Design the screw-in nozzle of a small oxygen and methane jet that turns a lander about its upright axis: 45 N at 13 bar, in short pulses, with gas near 1,150 K. It goes into a block of 304 stainless steel. From the block's face the hole is M20 x 1.5, drilled 19 mm deep and threaded for the first 15, then 14 mm bore to 52 mm deep, then a 10 mm bore that holds the spark electrode, whose tip is 48 mm deep. Oxygen enters that last bore at 56 mm. Methane, 14.5 g/s, enters the side of the 14 mm bore at 30 mm, and should cool the hot wall before it burns. A copper ring, 20 x 26 x 1.5, seals on the face. We use four a year, and they must unscrew for inspection.

At 13 bar a 6 mm throat gives 28.3 mm² x 1.3 MPa = 37 N, and the cone out to 10 mm brings it to about 45 N. The piece is round throughout, so it is turned from 304 bar, which stands the heat and stays tough in cold propellant.

The cooling sets the inner end. A thin sleeve, 13 mm outside and 10 inside, reaches 52 mm back from the flange into the 14 mm bore. Methane runs back through the 0.5 mm gap round it, turns over its lip and meets the oxygen at the spark. What the core doesn't burn follows the wall as a film.

The M20 thread ends in a relief groove, to let the 30 mm flange seat squarely on the copper ring. The 20 mm collar left between groove and flange centres the ring, and is only 1 mm long. At 1.5 mm, as long as the ring is thick, it would meet the mouth of the block's thread, 18.4 mm across its crests, before the ring is squeezed; 1 mm leaves 0.5 mm for the squeeze. Stainless steel galls on stainless steel, so the thread is degreased and goes in with an oxygen-safe anti-seize paste, or the nozzle may not unscrew. Two flats, 27 mm apart, take a spanner. The outer barrel is 24 mm across.

The part in build123d (millimetres):

```python
"""Jet nozzle. z = 0 is the flange's underside, 1.5 outside the block's face, as the copper ring lies between; z points out of the block."""

from build123d import *

CUT = Mode.SUBTRACT
JET_FLATS = 27
JET_BORE = 10
LINER_D = 13
LINER_L = 52
# The collar over the groove is 0.5 shorter than the copper ring, which can so be squeezed. The thread goes in with oxygen-safe paste.
JET_OUTSIDE = [(10, -14), (10, -4.5), (8.5, -4.5), (8.5, -1), (10, -1), (10, 0), (15, 0), (15, 8), (12, 11), (12, 60)]
JET_LINER = [(LINER_D / 2, -LINER_L), (LINER_D / 2, JET_OUTSIDE[0][1])]
JET_INSIDE = [(JET_BORE / 2, -LINER_L), (JET_BORE / 2, 46), (3, 47.2), (3, 52), (5, 60)]  # 45 N at 13 bar


def half_section(points):
    """A turned piece's half section through (radius, z) points."""
    return Plane.XZ * Face(Wire.make_polygon(points))


def flats(distance, angles, start, length):
    """Cuts flats on a round piece."""
    with Locations(*(Rot(0, 0, angle) * Pos(distance, 0, start) for angle in angles)):
        Box(10, distance, length, align=(Align.MIN, Align.CENTER, Align.MIN), mode=CUT)


with BuildPart() as piece:
    revolve(half_section([*JET_LINER, *JET_OUTSIDE, *reversed(JET_INSIDE)]), Axis.Z)
    flats(JET_FLATS / 2, (0, 180), 0, JET_OUTSIDE[-2][1])

result = piece.part
```
